A camera base needs a window at its front that passes infrared from a remote control and the light of a status lamp, while hiding the electronics. It closes an opening in a 2 mm plastic wall. Measured from the wall's lower edge, the opening is 23 mm high and open at the bottom, 24 mm wide at the top, with each side spreading 1° downward. The wall is round, with an outer radius of 78.5 mm at the lower edge that falls evenly to 76 mm at 43 mm up. A steel plate of 76.2 mm radius fills the base from the lower edge to 1.5 mm up, and a circuit board inside, 8 to 9.6 mm up, reaches a radius of 72.4 mm. It is used indoors, may be pressed by a finger, and 20,000 are needed a year.

Tinted polycarbonate passes infrared and looks dark, and at this volume it is moulded. The outer face continues the wall's own slope, so the pane lies flush, with 0.1 mm of play at its sides and top.

A finger must not push the pane in, nor may it fall out. It enters from inside, and a flange behind the wall reaches about 4 mm past each side and 4.7 mm above the opening. That flange gives the glue its area. It is 1.2 mm thick, which makes the pane 3.2 mm thick in all and keeps it about 2.4 mm clear of the board.

The steel plate would hit the pane's foot. Up to 1.7 mm above the lower edge, everything inside a radius of 76.4 mm is therefore cut away, which leaves 0.2 mm beside the plate and above it.

The model, in FreeCAD:

```python
"""Window. The origin lies on the round wall's axis, 3 mm below the wall's lower edge; +y points to the front."""

import math

import FreeCAD as App
import Part
from FreeCAD import Vector

WALL = 2
PLATE = 1.5


def tan(angle):
    return math.tan(math.radians(angle))


BASE_Z, TOP_Z = 3, 55
BASE_R, BEVEL_R, BEVEL_Z, RIM_R = 78.5, 76, 46, 72.5
WINDOW_W, WINDOW_Z = 24, 26  # infrared window at the front
PLATE_Z = BASE_Z + PLATE


def base_drum(inset):
    profile = Part.makePolygon([
        Vector(0, 0, BASE_Z),
        Vector(BASE_R - inset, 0, BASE_Z),
        Vector(BEVEL_R - inset, 0, BEVEL_Z - inset / 4),
        Vector(RIM_R - inset * 1.1, 0, TOP_Z),
        Vector(0, 0, TOP_Z),
        Vector(0, 0, BASE_Z),
    ])
    return Part.Face(profile).revolve(Vector(0, 0, 0), Vector(0, 0, 1), 360)


def notch(width, top, start, length):
    """An opening in the cover's wall, drafted toward its lower edge."""
    profile = Part.makePolygon([
        Vector(-width / 2, start, top),
        Vector(-width / 2 - top * tan(1), start, 0),
        Vector(width / 2 + top * tan(1), start, 0),
        Vector(width / 2, start, top),
        Vector(-width / 2, start, top),
    ])
    return Part.Face(profile).extrude(Vector(0, length, 0))


# flange behind the cover's wall
flange = Part.makeBox(
    WINDOW_W + 8, 15, WINDOW_Z,
    Vector(-(WINDOW_W + 8) / 2, BASE_R - 10, PLATE_Z + 0.2),
).common(base_drum(WALL))

window = base_drum(0).common(notch(WINDOW_W - 0.2, WINDOW_Z - 0.1, BASE_R - 10, 15))
window = window.fuse(flange).removeSplitter()
window = window.cut(base_drum(WALL + 1.2))
window = window.cut(Part.makeCylinder(BASE_R - WALL - 0.1, PLATE_Z + 0.2))

result = window.removeSplitter()
Part.show(result)
```
